We need 16,000 covers a year to close the ends of a pneumatic cylinder. One design must fit both ends. Datum: centre of the joint face, Z outward, mm.

- The body is 80 square with 6 mm bevels and a 68 bore.
- Four M6 x 20 socket screws at X, Y ±29, heads 10 x 6, must not stand proud. They need 15.5 of reach into the body.
- Air arrives through a 3.5 hole at Y -33, and at X +18 on one end, -18 on the other. It must reach the cylinder.
- A hole 4.5 x 4.5 deep at X 34.3, Y 34.3 is free for locating.
- The seal is an O-ring of 2 cord, 73 inside.
- The piston's rim (61.6 to 66.4 across) must stop at Z -2, with 3.05 kN. Its crown, diameter 60, then reaches Z +6.1.
- 8.4 bar inside; splashed outside; -20 to +80 °C.

The cap holds pressure, carries air and stops the piston. Die-cast A380 forms the recess, channels and screw seats in one shot. Only the joint face and spigot are skimmed and the screw holes drilled out; black paint protects the outside.

The skimmed spigot, 67.9 mm across and 2 mm long, centres the cap, and its end face is the stop. A recess 6.7 mm deep clears the crown by 0.6 mm. It leaves a 3.8 mm floor in a cap 10.5 mm thick: 1.24 × 0.84 × 30.9² / 3.8² = 69 MPa at 8.4 bar, even with a free edge.

Two mirrored air channels let one casting serve both ends. A cast peg in the body's locating hole ensures that one of them meets the air hole. The O-ring groove bulges round both channel mouths, so one ring seals bore and passage. At 1.5 mm deep it squeezes the cord by a quarter. The die forms this groove too, and parallel walls would drag as the cap is ejected, so each wall has 4° of draft: the groove is 2.7 mm wide at the joint face, 2.6 at half depth and 2.5 at its floor. The inner wall's draft runs on down the cast spigot, which keeps at least 0.2 mm to skim. Small pockets outside the seal thin the lumps beside the screws.

The model, in CadQuery:

```python
"""End cap."""

from math import acos, atan2, cos, degrees, hypot, radians, sin, tan
import cadquery as cq

EDGE, SMALL_EDGE = 0.5, 0.3  # edge breaks and lead-ins
BORE = 68
SIDE = 80
BEVEL = 6
SCREW_SQUARE = 58
PASSAGE_Y = -33
PASSAGE_Z = -18
CAP_THICK, CAP_CORNER_R, CAP_EDGE_R, CAP_DRAFT = 10.5, 3, 2.5, 1.5
CORE_DRAFT, PIN_DRAFT = 4, 5
SKIM = 0.4  # machining stock on the die castings
SPIGOT, SPIGOT_LENGTH = BORE - 0.1, 2  # centres the cap and stops the piston
RECESS, RECESS_DEPTH, RECESS_R = 63, 6.7, 2  # room for the piston's crown
CAP_GROOVE_WIDTH, CAP_GROOVE_DEPTH = 2.6, 1.5  # the width is that at half depth
CAP_SEAL_R = SPIGOT / 2 + SKIM + CAP_GROOVE_WIDTH / 2
CAP_SEAL_LOBE = 4.2
CAP_SEAL_BLEND = 4
CHANNEL_WIDTH, CHANNEL_DEPTH = 4.2, 3  # from the passage to the recess
HEAD_SEAT, HEAD_DEPTH, SCREW_CLEAR, SCREW_CORE = 11.6, 6, 6.4, 5.8
CORING, CORING_X, CORING_Y, CORING_DEPTH = 4.2, 36, 19.5, 5.5  # thins the lumps beside the screw bosses
PEG, PEG_LENGTH, PEG_AT = 4, 3.5, 34.3  # in one corner: the cap seats only with its air channel over the passage


def slope(angle):
    return tan(radians(angle))


def cap_seal_line():
    """What the cap's O-ring encloses: the bore, and the air passage at either end of the body."""
    x, y = -PASSAGE_Z, PASSAGE_Y
    reach, bearing = hypot(x, y), atan2(y, x)
    # Each blend's centre, seen from the bore's axis
    blend_at = CAP_SEAL_R + CAP_SEAL_BLEND
    lobe_at = CAP_SEAL_LOBE + CAP_SEAL_BLEND
    swing = acos((reach**2 + blend_at**2 - lobe_at**2) / (2 * reach * blend_at))

    def blend_ends(angle):
        on_bore = (CAP_SEAL_R * cos(angle), CAP_SEAL_R * sin(angle))
        share = CAP_SEAL_LOBE / lobe_at
        on_lobe = (x + (blend_at * cos(angle) - x) * share, y + (blend_at * sin(angle) - y) * share)
        return on_bore, on_lobe

    outer_bore, outer_lobe = blend_ends(bearing + swing)
    inner_bore, inner_lobe = blend_ends(bearing - swing)
    right = [outer_bore, outer_lobe, inner_lobe, inner_bore]
    left = [(-px, py) for px, py in reversed(right)]

    line = cq.Workplane("XY").moveTo(0, CAP_SEAL_R).threePointArc((CAP_SEAL_R, 0), outer_bore)
    for point in right[1:] + left + [(0, CAP_SEAL_R)]:
        line = line.tangentArcPoint(point, relative=False)
    return line.close()


def cap_casting():
    """The cap as it leaves the die: joint face toward -Z, with stock on that face and round the spigot."""
    core = slope(CORE_DRAFT)
    joint = (0, 0, -SKIM)
    outline = (
        cq.Sketch()
        .rect(SIDE, SIDE)
        .vertices()
        .chamfer(BEVEL)
        .reset()
        .vertices()
        .fillet(CAP_CORNER_R)
        .reset()
    )
    cap = (
        cq.Workplane("XY", origin=joint)
        .placeSketch(outline)
        .extrude(CAP_THICK + SKIM, taper=CAP_DRAFT)
        .faces(">Z")
        .edges()
        .fillet(CAP_EDGE_R)
    )

    # Spigot and recess
    low = -SPIGOT_LENGTH - SKIM
    spigot = cq.Workplane("XY", origin=joint).circle(SPIGOT / 2 + SKIM).extrude(-SPIGOT_LENGTH, taper=CORE_DRAFT)
    recess = (
        cq.Workplane("XY", origin=(0, 0, low))
        .circle(RECESS / 2)
        .extrude(RECESS_DEPTH - low, taper=CORE_DRAFT)
        .faces(">Z")
        .edges()
        .fillet(RECESS_R)
    )
    cap = cap.union(spigot).cut(recess)

    # Seal groove, with draft; its section runs on past the spigot's end, so that the stock there isn't undercut
    wide, narrow = (CAP_GROOVE_WIDTH / 2 + core * (CAP_GROOVE_DEPTH / 2 - z) for z in (2 * low, CAP_GROOVE_DEPTH))
    section = (
        cq.Sketch()
        .polygon([
            (-wide, 2 * low),
            (wide, 2 * low),
            (narrow, CAP_GROOVE_DEPTH),
            (-narrow, CAP_GROOVE_DEPTH),
            (-wide, 2 * low),
        ])
        .vertices(">Y")
        .fillet(EDGE)
        .reset()
    )
    groove = cq.Workplane("YZ", origin=(0, CAP_SEAL_R, 0)).placeSketch(section).sweep(cap_seal_line())
    cap = cap.cut(groove)

    # Two air channels, so that one casting fits both ends
    reach = hypot(PASSAGE_Z, PASSAGE_Y)
    for x in (PASSAGE_Z, -PASSAGE_Z):
        channel = (
            cq.Workplane("XY", origin=(0, 0, low))
            .center(x / reach * RECESS / 2, PASSAGE_Y / reach * RECESS / 2)
            .slot2D(2 * (reach - RECESS / 2) + CHANNEL_WIDTH, CHANNEL_WIDTH, degrees(atan2(PASSAGE_Y, x)))
            .extrude(CHANNEL_DEPTH - low, taper=CORE_DRAFT)
        )
        cap = cap.cut(channel)

    # Coring outside the seal, except where the air channels thin the wall
    spots = [(i * CORING_X, j * CORING_Y) for i in (1, -1) for j in (1, -1)] + [(i * CORING_Y, CORING_X) for i in (1, -1)]
    cap = cap.cut(
        cq.Workplane("XY", origin=joint)
        .pushPoints(spots)
        .circle(CORING / 2)
        .extrude(CORING_DEPTH + SKIM, taper=CORE_DRAFT)
    )

    # Peg
    cap = cap.union(
        cq.Workplane("XY", origin=joint)
        .moveTo(PEG_AT, PEG_AT)
        .circle(PEG / 2)
        .extrude(SKIM - PEG_LENGTH, taper=PIN_DRAFT)
    )

    # Cored seats and holes for the screws
    seat = CAP_THICK - HEAD_DEPTH
    seats = (
        cq.Workplane("XY", origin=(0, 0, CAP_THICK))
        .rarray(SCREW_SQUARE, SCREW_SQUARE, 2, 2)
        .circle(HEAD_SEAT / 2)
        .extrude(-HEAD_DEPTH, taper=CORE_DRAFT)
        .faces("<Z")
        .edges()
        .fillet(EDGE)
    )
    holes = (
        cq.Workplane("XY", origin=(0, 0, seat))
        .rarray(SCREW_SQUARE, SCREW_SQUARE, 2, 2)
        .circle(SCREW_CORE / 2)
        .extrude(-seat - SKIM, taper=PIN_DRAFT)
    )
    return cap.cut(seats).cut(holes)


cap = cap_casting()

# Joint face and spigot are skimmed, the screw holes drilled out
r, low = SPIGOT / 2, -SPIGOT_LENGTH
skim = [(0, low), (r - SMALL_EDGE, low), (r, low + SMALL_EDGE), (r, 0), (CAP_SEAL_R, 0), (CAP_SEAL_R, 2 * low), (0, 2 * low)]
cap = cap.cut(cq.Workplane("XZ").polyline(skim).close().revolve(360, (0, 0, 0), (0, 1, 0)))
cap = cap.cut(
    cq.Workplane("XY")
    .circle(SIDE)
    .circle(r + SKIM / 2)
    .moveTo(PEG_AT, PEG_AT)
    .circle(PEG / 2)
    .extrude(low)
)
cap = cap.cut(
    cq.Workplane("XY")
    .rarray(SCREW_SQUARE, SCREW_SQUARE, 2, 2)
    .circle(SCREW_CLEAR / 2)
    .extrude(2 * CAP_THICK, both=True)
)

result = cap
```
